Design the moving part of a robot thumb. It turns on a bracket, is driven by a linear actuator that it partly covers, and carries the fingertip.

Datum: the flexion pin's axis, x away from the palm, z up with the thumb shut. All pins are parallel.

- Flexion: 3 mm pin, free in a bracket arm 6.5 mm thick with an end radius of 4.2 mm. The arm stands out from a post 10 mm thick, whose face is 5.3 mm from the pin's axis, on the palm side. Travel 45°, outward.
- Actuator: its rear pin stays on the bracket, at (−6, 27.8). Its case is 15 mm wide along the pins and reaches 16 mm outward from its pin line. It runs from 3 to 39 mm from the rear pin, toward the eye. The rod's eye, 6 mm thick with a 3.1 mm bore, joins this part at (2.1, 69.8). Force 18 N.
- Fingertip: its seat is at (4.3, 79.8), leaning 13° toward the palm. Its socket is 4.3 mm along the pins, 5.8 mm across and 7.4 mm deep. An M2 screw crosses it 3.8 mm from the seat.
- The tip bears 3 N from any side, 19 mm from its seat.
- Yearly need: 50.

As the thumb opens by 45°, the actuator's rear pin stays with the bracket. Seen from the thumb, it moves about 18 mm toward the palm. The body is therefore a shell that is open on the palm side. I print it in PETG with that side up, so pocket and slots need no support.

The body is 13 mm thick. Raised panels widen it to 20 mm over the motor box. The pocket is 15.8 mm wide, which leaves 0.4 mm beside the case and 2.1 mm of wall.

At the foot, a 7 mm slot takes the bracket's arm, and the pin is pressed into both cheeks. A 6.5 mm slot takes the rod's eye. Its M3 screw forms a thread on both sides of the slot, and a boss lengthens the thread on the far side.

The fingertip goes on a 4 × 5.5 × 7 mm tenon with an M2 brass insert. 3 N along the pins puts 3 × 15.2/6.7 = 6.8 MPa on it at the insert's hole.

The part in CadQuery (millimetres):

```python
"""Thumb body.

x and z point as in the brief, but the origin is elsewhere: the flexion pin's axis runs along y through x = 52.5, z = 14.2.
The body's middle plane is y = 2.
"""

import math
import cadquery as cq

TIGHT = 2.97
LEAD_IN = 0.3
SIDE_PLAY = 0.25
M3_PILOT = 2.5
M3_HEAD_ROOM = 6
M2_INSERT_D = 3
PIN_MOUTH = 4.4  # the countersink round the flexion pin, on the -y side; made 0.4 wider below
EYE_SLOT = 6.5
EYE_SWEEP_R = 4.3
EAR_R = 3  # round the screw through the rod's eye
TENON = (4, 5.5, 7)
TIP_SCREW_Z = 3.8
THUMB_Y = 2
FLEX, THUMB_REAR, THUMB_EYE = (52.5, 14.2), (46.5, 42), (54.6, 84)
ARM_T, LOBE_R, THUMB_T, PANEL_T, THUMB_ROOM = 6.5, 5, 13, 20, 15.8
THUMB_TIP_BASE, THUMB_TIP_LEAN, THUMB_NECK = (56.8, 94), 13, 9.5
THUMB_BACK = [(57.5, 14), (59.8, 27.5, 12), (68.8, 36, 8), (77, 81, 12), (63.3, 90.3, 7)]
THUMB_FRONT = [(53.8, 88), (53, 79), (51.7, 57), (47.5, 14.5)]
PAD_FOOT = [(48.8, 20.2, 0.3), (55, 21.5, 3), (59.5, 29.3, 10), (67.9, 36.6, 7), (76.1, 80.5, 11), (61.3, 90.7, 3), (55.3, 90, 1), (53.3, 79, 20), (52, 57, 20)]
PAD_FACE = [(49.7, 23.2, 0.3), (52.6, 24.5, 3), (57, 32.5, 10), (64.5, 39.8, 5), (71.4, 79.8, 5), (59.8, 87.8, 2), (56.6, 86.8, 1), (54.6, 79, 20), (53, 57, 20)]
PANEL_BLEND, THUMB_EDGE = [(0, 0), (0.85, 0.7), (0.9, 0.9), (1, 1)], 0.6  # sections from foot to face, as parts of the way inward and upward
THUMB_POCKET = [(44, 25), (49.5, 26.5), (63.6, 40.8, 2), (70.7, 77.7, 1), (44, 82.9)]


def outline(*corners):
    """A polygon of (u, v) corners; a third number rounds that corner."""
    points = [c[:2] for c in corners]
    sketch = cq.Sketch().polygon([*points, points[0]])
    for u, v, r in (c for c in corners if len(c) == 3):
        sketch = sketch.reset().vertices(cq.selectors.NearestToPointSelector((u, v, 0))).fillet(r)
    return sketch.reset()


def lozenge(a, radius_a, b, radius_b):
    """Two circles and the tangents between them."""
    heading = math.atan2(b[1] - a[1], b[0] - a[0])
    side = math.acos((radius_a - radius_b) / math.dist(a, b))
    touch = lambda c, r, way: (c[0] + r * math.cos(heading + way * side), c[1] + r * math.sin(heading + way * side))
    return (
        cq.Sketch()
        .segment(touch(a, radius_a, -1), touch(b, radius_b, -1))
        .arc(touch(b, radius_b, -1), touch(b, radius_b, 0), touch(b, radius_b, 1))
        .segment(touch(b, radius_b, 1), touch(a, radius_a, 1))
        .arc(touch(a, radius_a, 1), touch(a, -radius_a, 0), touch(a, radius_a, -1))
        .assemble()
    )


def facing(y):
    """The x-z workplane at depth y; it extrudes toward -y."""
    return cq.Workplane("XZ", origin=(0, y, 0))


def slab(sketch, thickness):
    """An x-z sketch made solid, centred on the body's middle plane."""
    return facing(THUMB_Y + thickness / 2).placeSketch(sketch).extrude(thickness)


def cutter(at, d, depth, mouth=None):
    """A bore along +y from the point at, with a lead-in chamfer at its mouth."""
    mouth = mouth or d + 2 * LEAD_IN
    return (
        cq.Workplane("XY", origin=at)
        .polyline([(0, 0), (mouth / 2, 0), (d / 2, (mouth - d) / 2), (d / 2, depth), (0, depth)])
        .close()
        .revolve(360, (0, 0, 0), (0, 1, 0))
    )


def toward(a, b, distance):
    return tuple(p + (q - p) * distance / math.dist(a, b) for p, q in zip(a, b))


lean = math.radians(THUMB_TIP_LEAN)
THUMB_TIP = cq.Plane(
    origin=(THUMB_TIP_BASE[0], THUMB_Y, THUMB_TIP_BASE[1]),
    xDir=(0, -1, 0),
    normal=(-math.sin(lean), 0, math.cos(lean)),
)


def tenon():
    """The blade that a fingertip is screwed to."""
    return (
        cq.Workplane(THUMB_TIP)
        .box(*TENON, centered=(True, True, False))
        .faces(">Z")
        .edges()
        .chamfer(0.5)
    )


def through(pivot, thickness, d, mouth=None, depth=None):
    """A bore along y, from the -y side."""
    return cutter((pivot[0], THUMB_Y - thickness / 2, pivot[1]), d, depth or thickness, mouth)


THUMB_BORES = [
    through(FLEX, THUMB_T, TIGHT, PIN_MOUTH + 0.4),
    through(THUMB_EYE, THUMB_T, M3_PILOT, depth=(THUMB_T + PANEL_T) / 2),
    cutter(THUMB_TIP.toWorldCoords((TENON[0] / 2, 0, TIP_SCREW_Z)).toTuple(), M2_INSERT_D, TENON[0], M2_INSERT_D + 0.2),
]

neck = [(p.x, p.z) for p in (THUMB_TIP.toWorldCoords((0, side * THUMB_NECK / 2, 0)) for side in (1, -1))]
thumb = (
    slab(outline(*THUMB_BACK, *neck, *THUMB_FRONT), THUMB_T)
    .faces("|Y")
    .edges()
    .filter(lambda edge: edge.Center().x > THUMB_BACK[0][0])
    .chamfer(THUMB_EDGE)
)
for pivot, radius in ((FLEX, LOBE_R), (THUMB_EYE, EAR_R + 0.2)):
    thumb = thumb.union(facing(THUMB_Y + THUMB_T / 2).moveTo(*pivot).circle(radius).extrude(THUMB_T))

# panels over the servo's motor box; a wide chamfer, then a raised face with a rounded rim
for side in (-1, 1):
    sections = []
    for inward, upward in PANEL_BLEND:
        corners = [tuple(a + (b - a) * inward for a, b in zip(foot, face)) for foot, face in zip(PAD_FOOT, PAD_FACE)]
        height = side * (THUMB_T + upward * (PANEL_T - THUMB_T)) / 2
        sections.append(outline(*corners).moved(cq.Location(cq.Vector(0, 0, height))))
    thumb = thumb.union(facing(THUMB_Y).placeSketch(*sections).loft(ruled=True))

# boss for the screw's thread
thumb = thumb.union(facing(THUMB_Y + PANEL_T / 2).moveTo(*THUMB_EYE).circle(EAR_R).extrude((PANEL_T - THUMB_T) / 2))
thumb = thumb.cut(facing(THUMB_Y - THUMB_T / 2).moveTo(*THUMB_EYE).circle(M3_HEAD_ROOM / 2).extrude(PANEL_T))
thumb = thumb.cut(slab(outline(*THUMB_POCKET), THUMB_ROOM))

# slots for the rod's eye and the bracket's arm
thumb = thumb.cut(slab(lozenge(THUMB_EYE, EYE_SWEEP_R, toward(THUMB_EYE, THUMB_REAR, 6), 5), EYE_SLOT))
arm_room = outline((FLEX[0] - 8, FLEX[1] - 6), (FLEX[0] + 8, FLEX[1] - 6), (FLEX[0] + 8, FLEX[1] + 5.3), (FLEX[0] - 8, FLEX[1] + 5.3))
thumb = thumb.cut(slab(arm_room, ARM_T + 2 * SIDE_PLAY))

thumb = thumb.union(tenon())
for bore in THUMB_BORES:
    thumb = thumb.cut(bore)

result = thumb
```
